Three times on each outdoor robot, 90 a year, a camera, two distance sensors and a lamp board must look out through one window, sealed to IP65. From the centre of the back face, with y up and z forward: the camera is 26 x 26 x 9 with a 14 mm lens reaching 26 in all, the sensors are 11.6 x 23.6 x 11, with corners rounded to 4.5 as seen from the front, at x = ±43, and the 70 x 30 lamp board, with a hole for the lens, has M3 screws at (±29, -10). The 3 mm acrylic window has M3 screws at x = -50, 0 and 50, y = ±20; the robot holds the unit by M4 screws at x = ±53, either from behind at y = 0 or from below at z = 10, the leads leave at the centre of the back, and other fittings begin 31 mm above it.

Everything has to end just behind one flat window, though the parts differ in depth. I mill the housing from a 6061 block, 116 x 52 x 30, which also carries off the lamps' heat.

The pocket is stepped from the front. The camera stands on a 3 mm floor, the lamp board on a ledge at 22, and the sensors in pockets at 18, so camera and sensors both end at 29, 1 mm under the window. A slot across the ledge takes the sensors' leads, and a 12 mm hole in the floor lets the cable out. The camera is bedded in epoxy, which must also fill this hole round the cable: where the unit is held from below, nothing else keeps water out of it.

Round the mouth runs a rebate 1 mm deep. A 1.5 mm foam gasket in it is squeezed by a third when the window seats on the metal rim. The six window threads lie outside the rebate and are blind, so no screw opens a way in. Both sets of M4 threads are in every housing, so one piece serves all three places.

CAD program (FreeCAD, mm):

```python
"""Camera housing."""

import FreeCAD as App
import Part
from FreeCAD import Vector

CAMERA_BOX = (116, 52, 30)
CAMERA_ROOM = (98, 31)
LAMP_BOARD_Z = 22
WINDOW_REBATE = (103, 35, 1)
WINDOW_SCREWS, LAMP_SCREWS, CAMERA_SCREWS = [(x, y) for x in (-50, 0, 50) for y in (-20, 20)], [(-29, -10), (29, -10)], (-53, 53)
PITCH = {3: 0.5, 4: 0.7, 5: 0.8, 6: 1, 8: 1.25, 10: 1.5, 12: 1.75}
UP, DOWN = Vector(0, 0, 1), Vector(0, 0, -1)


def oblong(width, height, z0, z1, radius=0, at=(0, 0)):
    """A block from z0 to z1, centred on at, with its upright edges rounded."""
    box = Part.makeBox(width, height, z1 - z0, Vector(at[0] - width / 2, at[1] - height / 2, z0))
    if not radius:
        return box
    upright = [e for e in box.Edges if abs(e.Vertexes[0].Z - e.Vertexes[1].Z) > 1e-6]
    return box.makeFillet(radius, upright)


def tapped(points, m, depth, inward):
    """Blind threads from their mouths inward; the tap drill goes three pitches further."""
    core = round(m - PITCH[m], 1)
    floor = depth + 3 * PITCH[m]
    holes = []
    for p in points:
        mouth = Vector(*p)
        thread = Part.makeCylinder(m / 2, depth, mouth, inward)
        drill = Part.makeCylinder(core / 2, floor - depth, mouth + inward * depth, inward)
        tip = Part.makeCone(core / 2, 0, 0.182 * core, mouth + inward * floor, inward)
        holes.append(thread.fuse([drill, tip]))
    return holes


part = oblong(*CAMERA_BOX[:2], 0, CAMERA_BOX[2], 6)

cuts = [
    oblong(*CAMERA_ROOM, LAMP_BOARD_Z, CAMERA_BOX[2], 4.5),
    oblong(*WINDOW_REBATE[:2], CAMERA_BOX[2] - WINDOW_REBATE[2], CAMERA_BOX[2], 7),
    oblong(44, CAMERA_ROOM[1], 3, LAMP_BOARD_Z, 4.5),
]
cuts += [oblong(12, 24, LAMP_BOARD_Z - 4, LAMP_BOARD_Z, 4.5, (s * 43, 0)) for s in (-1, 1)]
cuts.append(oblong(86, 8, LAMP_BOARD_Z - 4, LAMP_BOARD_Z))  # leads of the distance sensors
cuts.append(Part.makeCylinder(12 / 2, 3))
cuts += tapped([(x, y, CAMERA_BOX[2]) for x, y in WINDOW_SCREWS], 3, 7, DOWN)
cuts += tapped([(x, y, LAMP_BOARD_Z) for x, y in LAMP_SCREWS], 3, 7, DOWN)
cuts += tapped([(x, 0, 0) for x in CAMERA_SCREWS], 4, 10, UP)
cuts += tapped([(x, -CAMERA_BOX[1] / 2, CAMERA_BOX[2] / 2 - 5) for x in CAMERA_SCREWS], 4, 10, Vector(0, 1, 0))

for tool in cuts:
    part = part.cut(tool)

result = part.removeSplitter()
Part.show(result)
```
